A standing driver leans on a backrest held by a hollow column above a tractor's battery box, and this is the column's side wall. Take heights from the floor and distances forward from the inner face of the box's 12 mm rear wall. The 4 mm side of the box ends 108 mm forward, from 350 to 675 mm high; below 350 mm it runs back to the rear wall, and the column's side wall stands on its top edge. The column's back sheet is upright to 660 mm, its inner face in line with the rear wall's, then leans forward 0.11 mm per mm. The backrest's plate stands 142 mm forward, from 940 to 1,165 mm high, where a sloping cap begins. Leaning back as the tractor pulls away puts 300 N on the backrest at about 1,130 mm, shared by two walls. 120 a year, in humid air.

Nearly every edge of this wall meets another sheet, so it is best as a flat laser-cut blank with no folds, welded along its edges and then powder coated.

Strength is not what sets the thickness. Half the load, 150 N, acts 455 mm above the top of the box side, where the wall is 106 mm deep. That is 68 N m on 4 × 106² / 6 = 7,490 mm³, or 9 MPa. I use 4 mm S235 because the wall butts against a 4 mm box side, and equal edges weld and grind flush.

The front edge stands 0.5 mm off the box side as a root gap for that weld. From 675 mm it slants forward in one straight line to the backrest plate's foot. At 660 mm the rear edge turns forward with the back sheet.

The model, in build123d:

```python
"""Upright side: the column's side wall. Its seam with the box side runs down from the end of the box's lid.
y runs rearward from the tractor's nose, and the inner face of the box's rear wall is at y = 1135; z is the height from the floor."""

import math
from build123d import *

PLATE = 4
SEAM_GAP = 0.5
BAY_END_Y = 1135
LEDGE_Z = 350
LID_END = (1024, 678)
REST_Y, REST_Z = 993, 940  # the face that carries the backrest, and its lower edge
SHOULDER_Z = 1165
UPRIGHT_BEND_Z, UPRIGHT_LEAN = 660, 0.11


def upright_back_y(z, out=0):
    """The inner face of the upright's leaning back, or so far behind it."""
    return BAY_END_Y + out * math.hypot(1, UPRIGHT_LEAN) - UPRIGHT_LEAN * (z - UPRIGHT_BEND_Z)


SIDE_DROP = 3  # the box side's edge lies just under the lid's
SIDE_END = (LID_END[0] + SIDE_DROP, LID_END[1] - SIDE_DROP)

front = SIDE_END[0] + SEAM_GAP
with BuildPart() as side:
    with BuildSketch(Plane.YZ):
        Polygon((front, LEDGE_Z), (BAY_END_Y, LEDGE_Z), (BAY_END_Y, UPRIGHT_BEND_Z - 1), (upright_back_y(UPRIGHT_BEND_Z + 1), UPRIGHT_BEND_Z + 1),
                (upright_back_y(SHOULDER_Z), SHOULDER_Z), (REST_Y, SHOULDER_Z), (REST_Y, REST_Z), (front, SIDE_END[1]), align=None)
    extrude(amount=PLATE / 2, both=True)

result = side.part
```
